To find a robot's elbow zero, a sprung pin in a bought cartridge drops into a notch. Your part holds that cartridge on the forearm.

It stands on a milled pad of 52 x 32 mm with two M6 threads, 32 mm apart along its length and 12 mm deep. From the line through them the pad reaches 18 mm toward the notch and 14 mm the other way. The notched face passes parallel to the line through these threads, 13 mm from it. The pin must point at that face, parallel to the pad and square to that line, midway between the threads and 40 mm above the pad. The face leans 1.7° with the draft of its casting, but only along the notch, so the pin still drops in.

The cartridge has an M12 thread 16 mm long under its collar. The thread's end must stay 5 mm short of the notched face, and the collar goes on the side away from it. The only loads are a spanner on the cartridge and the odd knock. The position must survive for years in a dusty hall. 1,500 a year.

A plain block is stiff enough to keep its place after a knock, and it needs only sawing, one milled edge, drilling and tapping. It is bright-drawn S235 flat bar of 50 x 16 mm, as 46 mm is no stock width, cut to 52 mm, milled to 46 mm wide and zinc-plated against rust.

The 16 mm thickness comes from the cartridge. With the collar on one face, the 16 mm thread ends flush with the other. That face lies 8 mm from the screw line, so 5 mm remain to the notch.

The M12 thread runs right through at 40 mm height, with 6 mm of steel above it. Two 6.6 mm holes run down the full height on either side, 32 mm apart, and leave 6.7 mm of wall to the thread. Screws 60 mm long pass through them and find 8 mm of thread in the pad. Because they clamp the whole height, the block needs no foot or flange.

The part in FreeCAD (millimetres):

```python
"""Gauge holder."""

import FreeCAD as App
import Part
from FreeCAD import Vector

CLEAR = {3: 3.4, 4: 4.5, 5: 5.5, 6: 6.6, 8: 9, 10: 11, 12: 13.5, 20: 22}  # ISO 273
Y = Vector(0, 1, 0)

HOLDER_THICK, HOLDER_WIDE, HOLDER_HIGH, HOLDER_SCREWS, GAUGE_HEIGHT = 16, 46, 52, 32, 40

holder = Part.makeBox(HOLDER_WIDE, HOLDER_THICK, HOLDER_HIGH, Vector(-HOLDER_WIDE / 2, -HOLDER_THICK / 2, 0))
holder_cuts = [
    Part.makeCylinder(CLEAR[6] / 2, HOLDER_HIGH + 2, Vector(x, 0, -1))
    for x in (-HOLDER_SCREWS / 2, HOLDER_SCREWS / 2)
]
holder_cuts.append(Part.makeCylinder(12 / 2, HOLDER_THICK + 2, Vector(0, -HOLDER_THICK / 2 - 1, GAUGE_HEIGHT), Y))

result = holder.cut(holder_cuts)
Part.show(result)
```
